This plate joins the cheeks of a wafer robot's lift carriage and carries the mast's rotation drive. From the mast's axis (x right, y rear) and the plate's underside, the cheeks have grooves 18.3 mm high with floors at x = ±54, from y = -46 to 4; a reducer of 90 mm stands 12 mm up on the axis, on twelve M3 screws; a 36 mm ball nut at (0, 76) pushes with up to 4,200 N; a 60 mm servo at (67.2, 67.2) points its 30 mm shaft down to a pulley 20 mm high, 2 mm under the plate, and slides 4 mm to tension the belt; a stop bar takes five M5 screws at y = -53.5, a cable carrier and two earth leads take M4 screws at y = -60, and a cable tie mount an M3 screw in the slanted edge at (83, 21.8). A fixed motor fills x = -95 to -35 behind y = 46, and its plug sockets stand out to y = 34 from x = -82 to -48; 300 a year work in ISO Class 3 air.

Reducer, nut and servo must keep their places to one another, so a single plate holds all three. It is milled from 6061 aluminium, 18 mm thick. Its sides lie in the cheeks' grooves, which set its height, and three M5 screws a side draw the cheeks on.

The servo decides the rear right corner. Standing on the full 18 mm, its 30 mm shaft would come out only 12 mm below, too little for a 20 mm pulley. I sink its seat until 6 mm of plate is left, and 24 mm of shaft comes through. The seat is open to the corner, its inner walls stand 3 mm off the 60 mm motor, and the holes are slots, so the motor can slide along the belt's line.

The reducer sits in a round recess 6 mm deep that centres it, over a 56 mm bore. Its M3 screws find 12 mm of thread there and use 10. On the left the outline slants back to x = -31, and the plate passes the fixed motor with 4 mm to spare. The stop bar's screws come from below, with their heads sunk 6 mm.

CAD program (build123d, mm):

```python
"""Carriage deck."""

import math
from build123d import *

BODY_W = 250  # width of the robot's body
SHEET = 1.5
BASE_T = 12
POST_Y = -21
POST_W = 62
STAY_X = -85
STAY_T = 10
RAIL_X = 93  # its seat
GUIDE_H = 30  # from the rail's seat to the block's face
BLOCK_Z = (58, 202)
STROKE = 350
DECK_EARTH_X = (-22, -38)  # for the earth leads from the socket and on to the mast
LOOP_Y = -84
LOOP_T = 4
LOOP_R = 42
LOOP_STEP = 8  # of hose and motor cables from the loop's middle
LOOP_FOOT_Z = 205
LOOP_END_Z = 150
CARRIER_SCREW_X = (12, 25)
CARRIER_X = STAY_X + STAY_T / 2 + 2 * LOOP_R + LOOP_T
MOTOR_W = 60
MOTOR_PILOT = 50
MOTOR_PCD = 70
SCREW_Y = 76
NUT_D = 36  # DIN 69051 flange nut
NUT_PCD = 47
NUT_ANGLE = 45  # turns a flat toward the rotation belt, which passes it by 6.7
LIFT_CENTRES = 65
BELT_SLACKEN = 3  # each motor slides in slots to tension its belt
BELT_TIGHTEN = 1
MOTOR_MOUNT_W = 68
CHEEK_T = 10
CHEEK_W = 50
CHEEK_HOUSING = 1  # depth of the deck in each cheek
CHEEK_X = RAIL_X - GUIDE_H
DECK_Z = 88
DECK_T = 18
DECK_FRONT = -60
DECK_BORE = 56
DECK_SEAT = 12
DECK_MOTOR_SEAT = 6
DECK_SCREW_STEP = 18
DECK_HALF = CHEEK_X - CHEEK_T + CHEEK_HOUSING
DECK_LEFT = -31
DECK_LEFT_SLANT = (24, 41)  # clears the lift motor: from, to
DECK_EAR = 100
DECK_BACK = 107  # behind the ball nut
DECK_WAIST = 14
DECK_SLANT = 15  # degrees
THETA_CENTRES = 95
THETA_MOTOR_ANGLE = 45
THETA_CASE_D = 90  # size 20 hollow strain-wave unit
THETA_CASE_PCD = 84
STOP_T = 13
STOP_SINK = 6
STOP_SCREW_X = (-47, -12, 0, 12, 47)
GAP = 0.5
MANIFOLD_BACK = -46
PITCH = {2: 0.4, 2.5: 0.45, 3: 0.5, 4: 0.7, 5: 0.8, 6: 1, 8: 1.25}
CLEARANCE = {2: 2.4, 2.5: 2.9, 3: 3.4, 4: 4.5, 5: 5.5, 6: 6.6}
COUNTERBORE = {3: 6, 4: 8, 5: 10, 6: 11}
LEAD_IN = 0.5
POCKET_R = 6.5  # inside corners, for a cutter of 12
UP = (0, 0, 1)
DOWN = (0, 0, -1)
RIGHT = (1, 0, 0)
FRONT = (0, -1, 0)
STANDING, HANGING = (Align.CENTER, Align.CENTER, Align.MIN), (Align.CENTER, Align.CENTER, Align.MAX)
CUT, BOTH = Mode.SUBTRACT, (-1, 1)


def polar(r, angle):
    return r * math.cos(math.radians(angle)), r * math.sin(math.radians(angle))


def on_circle(pcd, angles, centre=(0, 0)):
    return [(centre[0] + x, centre[1] + y) for x, y in (polar(pcd / 2, a) for a in angles)]


def bolt_circle(pcd, count, start=0, centre=(0, 0)):
    return on_circle(pcd, [start + 360 * k / count for k in range(count)], centre)


def facing(way, *points):
    """Places on a face that looks along way."""
    return [Location(Plane(point, z_dir=way)) for point in points]


def level(z, points, way=UP):
    return facing(way, *[(x, y, z) for x, y in points])


def placed(frame, places):
    return [frame * place for place in places]


def disc(d, z0, z1, at=(0, 0), mode=Mode.ADD):
    with Locations((*at, z0)):
        Cylinder(d / 2, z1 - z0, align=STANDING, mode=mode)


def prism(sketch, z0, z1, mode=Mode.ADD):
    extrude(Pos(0, 0, z0) * sketch, amount=z1 - z0, dir=UP, mode=mode)


def drill(places, d, depth):
    with Locations(*places):
        Cylinder(d / 2, depth, align=HANGING, mode=CUT)


def tap(places, m, depth):
    """A blind thread, drilled two pitches deeper."""
    drill(places, m - PITCH[m], depth + 2 * PITCH[m])
    drill(places, m, depth)


def counterbore(places, m, through, depth):
    drill(places, CLEARANCE[m], through)
    drill(places, COUNTERBORE[m], depth)


def lead_in(places, d, size=LEAD_IN):
    with Locations(*places):
        Cone(d / 2, d / 2 + size, size, align=HANGING, mode=CUT)


def belt_slots(points, width, outward):
    """Slots that let a motor slide toward the driven pulley, and a little away from it."""
    with BuildSketch() as slots:
        with Locations(*points), Locations(polar((BELT_TIGHTEN - BELT_SLACKEN) / 2, outward)):
            SlotCenterToCenter(BELT_SLACKEN + BELT_TIGHTEN, width, rotation=outward)
    return slots.sketch


def rounded(w, h, r, at=(0, 0)):
    with BuildSketch() as section:
        with Locations(at):
            RectangleRounded(w, h, r)
    return section.sketch


MOTOR_HOLES = bolt_circle(MOTOR_PCD, 4, 45)
NUT_HOLES = on_circle(NUT_PCD, (-45, 0, 45, 135, 180, 225))
THETA_MOTOR_AT = polar(THETA_CENTRES, THETA_MOTOR_ANGLE)
THETA_CASE_HOLES = bolt_circle(THETA_CASE_PCD, 12, 15)
DECK_SIDE_HOLES = [hole for side in BOTH for hole in facing((side, 0, 0), *[(side * DECK_HALF, POST_Y + DECK_SCREW_STEP * k, DECK_SEAT / 2) for k in (-1, 0, 1)])]
STOP_Y = DECK_FRONT + STOP_T / 2
STOP_HOLES = [(x, 0) for x in STOP_SCREW_X]
CARRIER_HOLES = facing(FRONT, *[(CARRIER_X + x, DECK_FRONT, DECK_Z + DECK_T / 2) for x in CARRIER_SCREW_X])
DECK_EARTH_HOLES = facing(FRONT, *[(x, DECK_FRONT, DECK_Z + DECK_T / 2) for x in DECK_EARTH_X])
PANEL = Location((0, SHEET - BODY_W / 2, 0), (90, 0, 0))
DECK = Pos(0, 0, DECK_Z)
POST_FRONT = Location((0, POST_Y - POST_W / 2, 0), (90, 0, 0))
STAY_CLAMPS = [Location(Plane((STAY_X + STAY_T / 2, LOOP_Y, z), x_dir=DOWN, z_dir=RIGHT)) for z in (LOOP_FOOT_Z, LOOP_END_Z + STROKE / 2)]
DECK_EDGE = Location((DECK_HALF, DECK_WAIST, DECK_Z + DECK_T / 2), (0, 0, DECK_SLANT)) * Rot(90, 0, 0)
TIE_MOUNTS = {  # each on its piece, with the line along x
    "lift power front": ("base", Location((-40, -50, BASE_T), (0, 0, 90))),
    "lift power rear": ("base", Location((-46, 12, BASE_T), (0, 0, 135))),
    "lift power riser": ("motor mount", Location((-LIFT_CENTRES - 16, SCREW_Y - MOTOR_MOUNT_W / 2, BASE_T + 26), (90, 0, 120))),
    "lift encoder front": ("base", Location((-22, -44, BASE_T), (0, 0, 90))),
    "lift encoder rear": ("base", Location((-29, 12, BASE_T), (0, 0, 125))),
    "fan rear": ("base", Location((40, 6, BASE_T), (0, 0, 80))),
    "fan front": ("base", Location((32, -46, BASE_T), (0, 0, 85))),
    "fan riser": ("manifold", PANEL * Location((32, 59, MANIFOLD_BACK), (180, 0, 90))),
    "hose floor": ("base", Pos(-36, LOOP_Y - LOOP_STEP, BASE_T)),
    "hose riser": ("stay", STAY_CLAMPS[0] * Pos(80, -LOOP_STEP)),
    "power riser": ("stay", STAY_CLAMPS[0] * Pos(80, LOOP_STEP)),
    **{f"sensor {k + 1}": ("post", POST_FRONT * Location((111.5, 495 - 120 * k, 0), (0, 0, 90))) for k in range(4)},
    "cheek": ("cheek", Location((CHEEK_X - CHEEK_T / 2, POST_Y + CHEEK_W / 2, BLOCK_Z[0] - 8), (-90, 0, 0))),
    "deck edge": ("deck", DECK_EDGE * Location((30, 0, 0), (0, 0, 90))),
}
BALL_NUT = Location((0, SCREW_Y, DECK_Z), (0, 0, NUT_ANGLE))


def tie_holes(piece, place=Location()):
    return [place.inverse() * mount for on, mount in TIE_MOUNTS.values() if on == piece]


slant_end, bay = DECK_WAIST + (DECK_EAR - DECK_HALF) * math.tan(math.radians(DECK_SLANT)), MOTOR_W + 2 * BELT_SLACKEN
with BuildPart() as deck:
    with BuildSketch() as plan:
        Polygon((-DECK_HALF, DECK_FRONT), (DECK_HALF, DECK_FRONT), (DECK_HALF, DECK_WAIST), (DECK_EAR, slant_end), (DECK_EAR, DECK_EAR),
                (0, DECK_BACK), (DECK_LEFT, DECK_BACK), (DECK_LEFT, DECK_LEFT_SLANT[1]), (-DECK_HALF, DECK_LEFT_SLANT[0]), align=None)
        fillet(plan.vertices(), POCKET_R)
    extrude(amount=DECK_T)
    disc(DECK_BORE, 0, DECK_T, mode=CUT)
    disc(THETA_CASE_D, DECK_SEAT, DECK_T, mode=CUT)
    lead_in([Pos(0, 0, DECK_T)], THETA_CASE_D)
    drill(level(DECK_SEAT, THETA_CASE_HOLES), 3, DECK_SEAT)
    disc(NUT_D + GAP, 0, DECK_T, (0, SCREW_Y), CUT)
    drill(placed(DECK.inverse() * BALL_NUT, level(DECK_T, NUT_HOLES)), 6, DECK_T)
    prism(Pos(*THETA_MOTOR_AT) * rounded(2 * bay, 2 * bay, POCKET_R, (bay / 2, bay / 2)), DECK_MOTOR_SEAT, DECK_T, CUT)
    prism(belt_slots([THETA_MOTOR_AT], MOTOR_PILOT + 0.1, THETA_MOTOR_ANGLE), 0, DECK_T, CUT)
    prism(Pos(*THETA_MOTOR_AT) * belt_slots(MOTOR_HOLES, CLEARANCE[4], THETA_MOTOR_ANGLE), 0, DECK_T, CUT)
    counterbore(placed(Pos(0, STOP_Y), level(0, STOP_HOLES, DOWN)), 5, DECK_T, STOP_SINK)
    tap(DECK_SIDE_HOLES, 5, 10)
    tap(placed(DECK.inverse(), CARRIER_HOLES + DECK_EARTH_HOLES), 4, 9)
    tap(tie_holes("deck", DECK), 3, 8)

result = deck.part
```
